A robot arm's cable harness, 29 mm thick, enters through a removable plate on the base. It has to be held just inside, by a bought clip with an M6 screw, so that plate, clip and harness come out together. Please design the piece between plate and clip.

Measure from the plate's inner face, on its upright centre line, at the height of the clip's seat. The seat faces up, and the screw's axis is 116 mm in from the plate. The plate has M4 threads 18 and 40 mm above the seat. Two connector openings flank the centre line, 21 mm apart, from 7 mm above the seat upward. The tip of another M4 screw comes through the plate at 53 mm. The opening's sill is 18 mm below the seat.

Allow for a fitter's pull of 80 N at the clip. It is dry inside. 300 a year.

An angle does this with one bend: a foot up the plate and a leg straight in. I cut it by laser from 4 mm S235, bend it at 5 mm inside radius, and zinc plate it.

The 21 mm between the connectors sets the width at 20. The foot ends 50 mm up, 1 mm short of the screw tip at 53, and has two 4.5 mm holes at 18 and 40. The lower one is far enough from the bend for its screw head to sit flat.

The leg is 126 mm long, with its upper face at seat height and a tapped M6 hole at 116. The fitter's 80 N on 112 mm of lever put 168 MPa into the 20 by 4 section, below the steel's 235, and the end gives by about 2 mm. Thinner sheet would yield: at 3 mm the stress is about 300 MPa. The corners at both ends are rounded by 4 mm to spare hands and cables.

The model, in CadQuery:

```python
"""Harness stay. z runs inward from the plate's inner face, and x runs down from the clip's seat."""

import cadquery as cq

SHEET = 4
SHEET_BEND = 5
CLEARANCE = {3: 3.4, 4: 4.5, 5: 5.5, 6: 6.6, 8: 9, 10: 11, 12: 13.5}
STAY_W = 20
STAY_LEGS = (50, 126)
STAY_REACH = 116

TIE_SCREW = 6
STAY_BOLTS = [(-18, 0), (-40, 0)]
STAY_BOLT_SIZE = 4

# The foot lies on z = 0, and the leg stands in front of x = 0.
angle = (
    cq.Workplane("XZ")
    .moveTo(-STAY_LEGS[0], 0)
    .lineTo(-SHEET_BEND, 0)
    .tangentArcPoint((SHEET, SHEET + SHEET_BEND), relative=False)
    .lineTo(SHEET, STAY_LEGS[1])
    .lineTo(0, STAY_LEGS[1])
    .lineTo(0, SHEET + SHEET_BEND)
    .tangentArcPoint((-SHEET_BEND, SHEET), relative=False)
    .lineTo(-STAY_LEGS[0], SHEET)
    .close()
    .extrude(STAY_W / 2, both=True)
)

# The far corners are round.
angle = angle.faces("<X").edges("|Z").fillet(4)
angle = angle.faces(">Z").edges("|X").fillet(4)

foot_holes = (
    cq.Workplane("XY")
    .pushPoints(STAY_BOLTS)
    .circle(CLEARANCE[STAY_BOLT_SIZE] / 2)
    .extrude(SHEET)
)
leg_hole = (
    cq.Workplane("YZ")
    .center(0, STAY_REACH)
    .circle(TIE_SCREW / 2)
    .extrude(SHEET)
)

result = angle.cut(foot_holes).cut(leg_hole)
```
